On a lift carriage, this part joins the lift belt to the carriage and carries the drive that moves the head forward and back.

Datum: the ball screw's axis; x to the right, z up. All items sit on the front face unless noted.

- Carriage plate: its rear edge, 25 mm thick, has M8 threads at x = 92.5, z = 10, 55 and 100.
- Belt clamp, 64 x 118 mm, centred at x = 188, z = 83: four M6 screws at ±24 and ±40 mm.
- Screw's bearing unit: 26 mm pilot, four M4 threads at ±17 mm.
- 60 mm servo at x = -110, z = -59: 50 mm pilot, four M5 screws on a 70 mm circle, with flange nuts 11.8 mm across behind the plate. Its belt, behind, needs tensioning.
- Cable post, on the rear: M8 at x = 66, z = 100 and 130.
- Earth screw, on the rear: M6 at x = 50, z = 3.
- Loads: belt 2.05 kN up or down, and 5.9 kN at its motor's peak; ball screw 1.4 kN forward or back, and 4 kN at its motor's peak.
- 100 a year.

Everything sits in front of or behind one plane, so one flat plate holds it all. It is 12 mm of 6061-T6, light enough to ride on the lift. A laser cuts the outline; the mill then bores the bearing's pilot to 26.02 mm and sinks its screws from behind.

The ball screw pushes square to the plate, beside the carriage, and bends it. The weakest section lies 50 mm from the screw, 78 mm high less the earth screw's hole: 4000 x 50 / (72 x 12² / 6) = 116 MPa at the motor's peak, under half of the 276 MPa at which 6061-T6 yields. The same push pries at the M8 screws. If the plate tips on the carriage plate's far edge they carry 4000 x 105 / 12.5 = 33.6 kN together. The lowest lies nearest the ball screw and may take nearly all of it. A class 8.8 M8 yields at 23 kN, so these three must be class 12.9, good for 35 kN, on hardened washers.

The belt pulls in the plate's own plane, where it is 126 mm high and very stiff. But it pulls 95.5 mm to one side of the M8 screws, and so turns the plate on them. At 5.9 kN the top and bottom screws must each hold 5900 x 95.5 / 90 = 6.3 kN sideways, besides a third of the pull. Even a class 12.9 screw, tightened to 28 kN, grips with only 0.15 x 28 = 4.2 kN, so the plate as drawn can slip in its 9 mm holes. Two 8 mm dowels must be added, reamed through the plate and 12 mm into the carriage plate's edge at x = 92.5, z = 30 and 125. They bear 6.6 kN each, which presses on their holes with 6600 / (8 x 12) = 69 MPa.

The motor's pilot and screw holes are 3 mm oversize, so the motor slides to tension its belt. The outline narrows toward the motor to save weight.

The part in CadQuery (millimetres):

```python
"""Rear plate. Holds the lift belt's clamp, the ball screw's bearing and the traverse motor.
The brief's datum, the ball screw's axis, stands at x = 50, z = -115 here; the front face is at y = 520, and y runs to the rear."""

import math
import cadquery as cq


def pair(half, middle=0):
    return middle - half, middle + half


def grid(xs, zs):
    """All points that the given x and z values make."""
    return [(x, z) for x in xs for z in zs]


def polar(radius, angle, centre=(0, 0)):
    return centre[0] + radius * math.cos(math.radians(angle)), centre[1] + radius * math.sin(math.radians(angle))


CLEARANCE = {3: 3.4, 4: 4.5, 5: 5.5, 6: 6.6, 8: 9, 10: 11, 12: 13.5, 16: 17.5, 20: 21, 24: 25}  # ISO 273
COUNTERBORE = {3: 6.5, 4: 7.5, 5: 9.5, 6: 11, 8: 15, 10: 17, 12: 20, 16: 26}
RAIL_30_TOP = 45
SERVO_PILOT, SERVO_CIRCLE, SERVO_SCREW = 50, 70, 5

TWIN_CLAMP_LENGTH, TWIN_CLAMP_SCREWS = 118, 40
CLAMP_WIDTH = 64
COLUMN_WIDTH = 100
COLUMN_X = 200
RAIL_PLATE = 12
GROUND = 0.5  # off the rail plate, on a slideway grinder, once the column is welded and straightened
COLUMN_LEFT = COLUMN_X + RAIL_PLATE - GROUND
COLUMN_RIGHT = COLUMN_LEFT + COLUMN_WIDTH
LIFT_BELT_X = 238
LIFT_BELT_BACK = 520
LIFT_CHAIN_HEIGHT = 35
LIFT_CHAIN_RADIUS = 75
LIFT_PLATE = 25
LIFT_PLATE_X = COLUMN_X - RAIL_30_TOP - LIFT_PLATE
REAR_PLATE, LIFT_CLAMP_Z = 12, -32
REAR_BOLTS = grid([LIFT_PLATE_X + LIFT_PLATE / 2], (-105, -60, -15))
CLAMP_BOLTS = grid(pair(24, LIFT_BELT_X), pair(TWIN_CLAMP_SCREWS, LIFT_CLAMP_Z))
TIE_POST = (20, 90, 50)  # carries the moving end of the lift's cable chain
TIE_POST_X = COLUMN_RIGHT - 2 * LIFT_CHAIN_RADIUS - LIFT_CHAIN_HEIGHT - 0.3 - TIE_POST[0] / 2
LIFT_LUG = (100, -112)  # earths the head
TIE_POST_BOLTS = grid([TIE_POST_X], pair(15))
SUPPORT_PILOT, SUPPORT_HOLES, SUPPORT_SCREW, SUPPORT_GRIP = 26, 17, 4, 7
SCREW_AT, TRAVERSE_CENTRES, TRAVERSE_ANGLE = (50, -115), 125, 208
TRAVERSE_MOTOR_AT = polar(TRAVERSE_CENTRES, TRAVERSE_ANGLE, SCREW_AT)
BELT_PLAY = 3  # in the motor's holes, so that it slides to tension its belt
TRAVERSE_MOTOR_BOLTS = [polar(SERVO_CIRCLE / 2, a, TRAVERSE_MOTOR_AT) for a in (45, 135, 225, 315)]

(sx, sz), (mx, mz), left, right, m = SCREW_AT, TRAVERSE_MOTOR_AT, LIFT_PLATE_X - 25, LIFT_BELT_X + CLAMP_WIDTH / 2, 36
low, high = pair(TWIN_CLAMP_LENGTH / 2 + 4, LIFT_CLAMP_Z)
points = [(right, high), (left, high), (left, sz + 32), (sx - 30, sz + 32), (mx - m, mz + m), (mx - m, mz - m), (mx + m, mz - m), (LIFT_PLATE_X + 35, sz - 20), (LIFT_PLATE_X + 60, low), (right, low)]
support_bolts = grid(pair(SUPPORT_HOLES, sx), pair(SUPPORT_HOLES, sz))

# Drawn on the rear face; depths run toward the front
plate = (
    cq.Workplane("XZ", origin=(0, LIFT_BELT_BACK + REAR_PLATE, 0))
    .polyline(points).close().extrude(REAR_PLATE)
    .edges("|Y").fillet(10)
)

# Pilots of the screw's bearing and of the motor
plate = (
    plate
    .pushPoints([SCREW_AT]).circle((SUPPORT_PILOT + 0.02) / 2).cutBlind(REAR_PLATE)
    .pushPoints([TRAVERSE_MOTOR_AT]).circle((SERVO_PILOT + BELT_PLAY) / 2).cutBlind(REAR_PLATE)
)

# Clearance holes; the support's screws are sunk in the plate
plate = (
    plate
    .pushPoints(REAR_BOLTS).circle(CLEARANCE[8] / 2).cutBlind(REAR_PLATE)
    .pushPoints(CLAMP_BOLTS).circle(CLEARANCE[6] / 2).cutBlind(REAR_PLATE)
    .pushPoints(support_bolts).circle(CLEARANCE[SUPPORT_SCREW] / 2).cutBlind(REAR_PLATE)
    .pushPoints(support_bolts).circle(COUNTERBORE[SUPPORT_SCREW] / 2).cutBlind(REAR_PLATE - SUPPORT_GRIP)
)

# Tapped holes for the tie post and the earth lug, and the motor's wide holes
plate = (
    plate
    .pushPoints(TIE_POST_BOLTS).circle(8 / 2).cutBlind(REAR_PLATE)
    .pushPoints([LIFT_LUG]).circle(6 / 2).cutBlind(REAR_PLATE)
    .pushPoints(TRAVERSE_MOTOR_BOLTS).circle((CLEARANCE[SERVO_SCREW] + BELT_PLAY) / 2).cutBlind(REAR_PLATE)
)

result = plate
```
